Side wall of a tracked loader's chassis; 80 a year. Places are (y forward, z up from the floor), in mm.
- Closes a tub whose floor plate runs along z = 68 from y = 800 to 1580, slopes to (1640, 128), then rises to z = 344. Decks lie above 344.
- Drive shaft, 40 mm, at (1490, 169). Its flange bearing has four bolts on a 102 mm square and a 56 mm turning ring.
- Reducer torque pin, 25 mm, at (1560, 280): 7.6 kN, shared with an inner plate.
- Two 15 mm cross plates, z = 130 to 235, pass through at y = 945 and 1280 to carry the track.
- A cylinder pin with a 46 mm head is drawn out sideways at (1550, 360).
- A socket spanner must reach a brake release at (985, 249), and a jet of water a fan at (826, 268).
- One sling leg lifts here at (890, 388) with 9 kN, leaning inward to a hook above the machine's middle.
- Mud and hosing.

Track, drive and sling all load this wall, so it is one 12 mm S355 plate, laser cut to the tub's profile and welded in.

The lifting ear is part of the plate. Its 30 mm hole keeps 18.5 mm of steel at the sides: 9,000 N ÷ (2 × 18.5 × 12) = 20 MPa. The leg's lean loads the ear harder. At 45 degrees it pulls 6,400 N sideways at the hole's upper edge, 59 mm above the tub's edge, and bends the ear's 110 mm foot: 6,400 × 59 ÷ (110 × 12² ÷ 6) = 143 MPa, under half of the 355 MPa at which the steel yields.

The shaft hole is 62 mm, 3 mm clear of the bearing's ring all round, with four M14 threads about it. The slots for the cross plates have 0.2 mm of play a side, so they locate the plates for welding.

The torque pin's hole is reamed in line with the inner plate after welding, because weld shrinkage would spoil a finished pair. An M10 thread 48 mm behind it holds the pin's keeper. Half of 7.6 kN on 25 × 12 mm is 13 MPa.

A scallop of 25 mm radius in the top edge lets the cylinder pin's head pass. Two 20 mm holes serve brake and fan and take plugs.

The part in CadQuery (millimetres):

```python
"""Chassis side."""

import cadquery as cq

SPROCKET = (1490, 169)
BEAM = 90
BEAM_Z = 175
BEAM_FOOT = BEAM_Z - BEAM / 2
OUTRIGGERS, OUTRIGGER_T, OUTRIGGER_Z = [945, 1280], 15, (BEAM_FOOT, 235)
UCF_HOLES = [(u, v) for u in (-51, 51) for v in (-51, 51)]
PLATE = 12
BELLY_Z = 68
BELLY_NOSE = 60
TUB_Y = (800, 1640)
DECK_Z = 344
EAR, EAR_FOOT = (890, 388), 55  # lifting ears, behind the centre of mass; the third leg of the sling goes to the arm's ring
INPUT_RISE, MOTOR_FACE, TORQUE_LUG = 80, 180, (70, 111)  # from the sprocket's axis
MOTOR_Y, MOTOR_Z, TORQUE_PIN = SPROCKET[0] - MOTOR_FACE, SPROCKET[1] + INPUT_RISE, (SPROCKET[0] + TORQUE_LUG[0], SPROCKET[1] + TORQUE_LUG[1])
RELEASE_BACK, RELEASE_HOLE = 325, 20  # the brake's hand release behind the motor's face, and the way to it
SIDE_PLUGS = [(MOTOR_Y - RELEASE_BACK, MOTOR_Z), (826, 268)]  # the rear one opens for washing out the fan
LIFT_BASE = (1550, 360)
TILT_PIN_D = 25
KEEPER_L = 48
WEB_PLAY = 0.2


def hole(part, d, spots):
    return part.pushPoints(spots).circle(d / 2).extrude(PLATE, combine="cut")


def pin_hole(part, d, centre, keeper):
    """A reamed hole through a 12 mm plate with its lead-in, and the tapped hole of the pin's keeper."""
    part = hole(part, d, [centre])
    part = part.edges(cq.selectors.NearestToPointSelector((0, *centre))).chamfer(0.75)
    return hole(part, 10, [keeper])


def make_chassis_side():
    rear, front = TUB_Y
    y, z = EAR
    ear = [(y + EAR_FOOT, DECK_Z), (y + 22, z + 34), (y - 22, z + 34), (y - EAR_FOOT, DECK_Z)]
    nose = cq.selectors.BoxSelector(
        (-1, front - BELLY_NOSE - 1, BELLY_Z - 1), (PLATE + 1, front + 1, BELLY_Z + BELLY_NOSE + 1)
    )
    part = (
        cq.Workplane("YZ")
        .polyline([(rear, BELLY_Z), (front - BELLY_NOSE, BELLY_Z), (front, BELLY_Z + BELLY_NOSE), (front, DECK_Z), *ear, (rear, DECK_Z)])
        .close()
        .extrude(PLATE)
        .edges("|X").edges(nose).fillet(25)
        .edges("|X and >Z").fillet(25)
    )
    part = hole(part, 30, [EAR])  # takes a 2 t shackle
    part = hole(part, 50, [LIFT_BASE])  # the lift cylinder's pin is drawn out over this scallop
    part = hole(part, 62, [SPROCKET])
    part = hole(part, 14, [(SPROCKET[0] + u, SPROCKET[1] + v) for u, v in UCF_HOLES])
    part = hole(part, RELEASE_HOLE, SIDE_PLUGS)
    part = pin_hole(part, TILT_PIN_D, TORQUE_PIN, (TORQUE_PIN[0] - KEEPER_L, TORQUE_PIN[1]))
    return (
        part.pushPoints([(u, sum(OUTRIGGER_Z) / 2) for u in OUTRIGGERS])
        .rect(OUTRIGGER_T + 2 * WEB_PLAY, OUTRIGGER_Z[1] - OUTRIGGER_Z[0] + 2 * WEB_PLAY)
        .extrude(PLATE, combine="cut")
    )


result = make_chassis_side()
```
